- The turning point of a lathe tailstock centre: it enters the work's 60° centre holes (pilots 1 to 8 mm, mouths up to 17 mm) and turns with the work at up to 4,000 rpm.
- Zero is the thrust bearing's rear face; plus is toward the work.
- Rear needle bearing, 9 mm bore, no inner ring: −28 to −16. Clear room behind it to −31.
- Housing bore Ø13.5: −14.5 to 0.
- Thrust bearing: still washer, bore 18, 0 to 2.6; turning washer, bore 17, 6.4 to 9, pressed on.
- Loose spacer, bore 17.2: 9 to 12.4.
- Ball bearing inner ring, 17 x 19.9, pressed on: 12.4 to 17.4. It takes the thrust at its front face.
- Front needle bearing, 20 mm bore, no inner ring: 18 to 31. Seal for Ø20: 31.5 to 35.5. Both pass over the point in assembly.
- Fixed cap, bore 20.8, ends at 36.7; the tip lies between 65 and 80.
- 3,000 N thrust and 1,500 N sideways, 5 mm behind the tip.
- 5,000 a year.

Needle rollers run straight on this shaft, so it has to be a bearing race as well as a point. That calls for 100Cr6, turned from bar, hardened through to 58 to 62 HRC and ground.

The front raceway is Ø20.013 and carries on forward as the seal's track. The point is Ø19.5: small enough for bearing and seal to pass, wide enough for a 17 mm mouth. A 0.7 mm flare leads them onto the track. The tip is at 69, which leaves 32.3 mm clear of the cap.

The journal is Ø17.005 for a press fit, and ends at a shoulder at 17.4 with a Ø16.6 undercut for the wheel. Behind it the stem is Ø12.7, leaving 0.4 mm a side in the housing. The rear bearing carries 1,500 × 39.5 / 46.5 = 1,270 N, which puts about 136 MPa into the stem where its R4 blend into the journal's ramp begins.

The Ø9.015 tail passes its bearing by 1.5 mm at each end, corners included, and has a centre hole for turning and grinding.

CAD program (FreeCAD, mm):

```python
"""Spindle. The axis is z, with the point up; the brief's zero, the thrust bearing's rear face, is at z = 74 (FLOOR_Z)."""

from math import radians, sin, tan

import FreeCAD as App
import Part
from FreeCAD import Vector

SHANK_L = 69
ROLLER_BORE = 20
NEEDLE_BORE = 9
NEEDLE_W = 12
THRUST_W = 9
BEARING_BORE = 17
BEARING_W = 5
SPACER_W = 3.4
TRACK_D, TAIL_D = ROLLER_BORE + 0.013, NEEDLE_BORE + 0.015  # fits m5 and n5: the raceways take up part of the allowance under the needles
JOURNAL_D = BEARING_BORE + 0.005  # upper part of k5: inner ring and shaft washer are pressed on, and keep the spindle in
BACK_WALL = 5
FLOOR_Z = SHANK_L + BACK_WALL
SPACER_Z = FLOOR_Z + THRUST_W
BEARING_Z = SPACER_Z + SPACER_W
SHOULDER_Z = BEARING_Z + BEARING_W
LEAD, EDGE = 0.5, 0.3
NEEDLE_Z = 46
NOSE_Z = 110.7
TIP_Z, TIP_D, POINT_D, POINT_ANGLE, FLARE_L = 143, 0.2, 19.5, 60, 0.7
STEM_D, STEP_R, RAMP_ANGLE, RAMP_R = 12.7, 1, 30, 4
UNDERCUT_D, UNDERCUT_W, UNDERCUT_RAMP, UNDERCUT_R = 16.6, 1.6, 0.7, 0.5
CENTRE_D, CENTRE_ANGLE, TAIL_OVER = 3, 60, 1.5  # centre hole in the tail, and how far the raceway passes the cup
TAIL_Z, STEM_Z, RAMP_Z = NEEDLE_Z - TAIL_OVER, NEEDLE_Z + NEEDLE_W + TAIL_OVER, FLOOR_Z + LEAD
JOURNAL_Z = RAMP_Z + (JOURNAL_D - STEM_D) / 2 / tan(radians(RAMP_ANGLE))
UNDERCUT_Z = SHOULDER_Z - UNDERCUT_W
CONE_Z = TIP_Z - (POINT_D - TIP_D) / 2 / tan(radians(POINT_ANGLE / 2))
CENTRE_Z = TAIL_Z + CENTRE_D / 2 / tan(radians(CENTRE_ANGLE / 2))


def corner(d, z):
    """The corner of the half section at diameter d and height z."""
    return Vector(d / 2, 0, z)


def fillet(before, point, after, radius):
    """The arc that rounds the corner at point, between its two neighbours."""
    a = (before - point).normalize()
    b = (after - point).normalize()
    half = a.getAngle(b) / 2
    reach = radius / tan(half)
    middle = (a + b).normalize() * (radius / sin(half) - radius)
    return Part.Arc(point + a * reach, point + middle, point + b * reach)


step = fillet(corner(TAIL_D, TAIL_Z), corner(TAIL_D, STEM_Z), corner(STEM_D, STEM_Z), STEP_R)
ramp = fillet(corner(STEM_D, STEM_Z), corner(STEM_D, RAMP_Z), corner(JOURNAL_D, JOURNAL_Z), RAMP_R)
undercut = fillet(
    corner(UNDERCUT_D, UNDERCUT_Z + UNDERCUT_RAMP),
    corner(UNDERCUT_D, SHOULDER_Z),
    corner(TRACK_D, SHOULDER_Z),
    UNDERCUT_R,
)

# Tail raceway with its centre hole, stem, journal, and the front raceway, which is also the seal's track
tail = Part.makePolygon([
    corner(0, CENTRE_Z),
    corner(CENTRE_D, TAIL_Z),
    corner(TAIL_D - 2 * LEAD, TAIL_Z),
    corner(TAIL_D, TAIL_Z + LEAD),
    step.StartPoint,
])
stem = Part.makePolygon([
    step.EndPoint,
    corner(STEM_D - 2 * LEAD, STEM_Z),
    corner(STEM_D, STEM_Z + LEAD),
    ramp.StartPoint,
])
journal = Part.makePolygon([
    ramp.EndPoint,
    corner(JOURNAL_D, JOURNAL_Z),
    corner(JOURNAL_D, UNDERCUT_Z),
    corner(UNDERCUT_D, UNDERCUT_Z + UNDERCUT_RAMP),
    undercut.StartPoint,
])
nose = Part.makePolygon([
    undercut.EndPoint,
    corner(TRACK_D - 2 * EDGE, SHOULDER_Z),
    corner(TRACK_D, SHOULDER_Z + EDGE),
    corner(TRACK_D, NOSE_Z),
    # The flare, which leads rollers and seal onto the track, and the point
    corner(POINT_D, NOSE_Z + FLARE_L),
    corner(POINT_D, CONE_Z),
    corner(TIP_D, TIP_Z),
    corner(0, TIP_Z),
    corner(0, CENTRE_Z),
])
outline = Part.Wire([tail, step.toShape(), stem, ramp.toShape(), journal, undercut.toShape(), nose])
spindle = Part.Face(outline).revolve(Vector(0, 0, 0), Vector(0, 0, 1), 360)

result = spindle
Part.show(result)
```
